- Job: a middle rest under the two clamps that carry a transformer's core. Four corner mounts take most of the weight; this part steadies the middle.
- Datum: the centre of the floor's top face.
- Below: a 2 mm steel floor with two 9 mm holes for M8 bolts, 80 in front of and behind the datum.
- Above: a rubber pad 30 wide (left to right), 150 long and 8 thick, centred over the datum. The clamps' underside is 120 above the floor.
- Air slots in the floor start 44.75 to the left and right of the datum and must stay open.
- Load: allow 1 kN downward through the pad, a quarter of twice the core and coils' weight.
- Indoors, in warm moving air.
- 400 a year.

The clamps are 120 up and the pad takes 8, so the support is 112 high. It needs a flat top for the pad and a flat foot for two bolts, with both bolts open to a spanner from one side. A channel gives all three from one blank with two bends: laser cut and folded from 4 mm S235, then powder coated.

The flanges are 40 wide, which holds the 30 pad and stays well inside the air slots. The length of 200 carries the whole pad and leaves 20 beyond each bolt.

The web stands beside the pad, 20 from its middle to the pad's centre, so the load bends it. 1,000 N x 20 mm over a section modulus of 200 x 4² / 6 = 533 mm³ gives 38 MPa, far below the 235 MPa yield. The lower flange has two 9 mm holes on the pad's centre line; the upper one is plain, as the pad is glued.

CAD program (build123d, mm):

```python
"""Centre support. Upright plate with two flanges under the middle of the clamps. Origin: under the middle of the web's back, on the floor, 22 to the right of the brief's datum."""

from build123d import *

PAN_T = 2
FRAME_T = 4
CLAMP_T = 5
CLEAR_M8 = 9
FOOT_H = 90
FLOOR_Z = FOOT_H + PAN_T
SUPPORT_H = 136
CENTRE_W, CENTRE_L, CENTRE_X, CENTRE_BOLT_Y = 40, 200, 22, 80
PAD_T = 8
SUPPORT_Z = FLOOR_Z + SUPPORT_H
MOUNT_Z = SUPPORT_Z + PAD_T
CORE_DROP = 16  # the core hangs this far below the clamp feet
CORE_Z = MOUNT_Z - CORE_DROP  # the core's underside
LINER_T = 3
SIDES = (-1, 1)


def bent(points, t, radius=None):
    """The section of a sheet t thick whose middle line runs through the points; the inner radius is t unless one, or a list of them, is given."""
    spots = [Vector(p) for p in points]
    ways = [(b - a).normalized() for a, b in zip(spots, spots[1:])]
    radii = radius if isinstance(radius, list) else [radius or t] * len(ways)
    setbacks = [0, *((r + t / 2) * (a - b).length / (a + b).length for r, a, b in zip(radii, ways, ways[1:])), 0]
    with BuildSketch() as section:
        with BuildLine():
            faces = []
            for side in SIDES:
                shifts = [Vector(-way.Y, way.X) * side * t / 2 for way in ways]
                flats = [Line(spots[n] + shifts[n] + way * setbacks[n], spots[n + 1] + shifts[n] - way * setbacks[n + 1]) for n, way in enumerate(ways)]
                for before, after in zip(flats, flats[1:]):
                    TangentArc(before @ 1, after @ 0, tangent=before % 1)
                faces.append(flats)
            Line(*[flats[0] @ 0 for flats in faces])
            Line(*[flats[-1] @ 1 for flats in faces])
        make_face()
    return section.sketch


def channel(height, flange, t):
    """A channel on its lower flange, the web's back at 0; the flanges point the way of flange's sign."""
    web = t / 2 if flange > 0 else -t / 2
    return bent([(flange, t / 2), (web, t / 2), (web, height - t / 2), (flange, height - t / 2)], t)


CENTRE_BOLTS = [(0, side * CENTRE_BOLT_Y) for side in SIDES]
CENTRE_H = CORE_Z - LINER_T - CLAMP_T - PAD_T - FLOOR_Z

with BuildPart() as support:
    extrude(Plane.XZ * channel(CENTRE_H, -CENTRE_W, FRAME_T), CENTRE_L / 2, both=True)
    with BuildSketch():
        with Locations(*[(x - CENTRE_X, y) for x, y in CENTRE_BOLTS]):
            Circle(CLEAR_M8 / 2)
    extrude(amount=FRAME_T, mode=Mode.SUBTRACT)

result = support.part
```
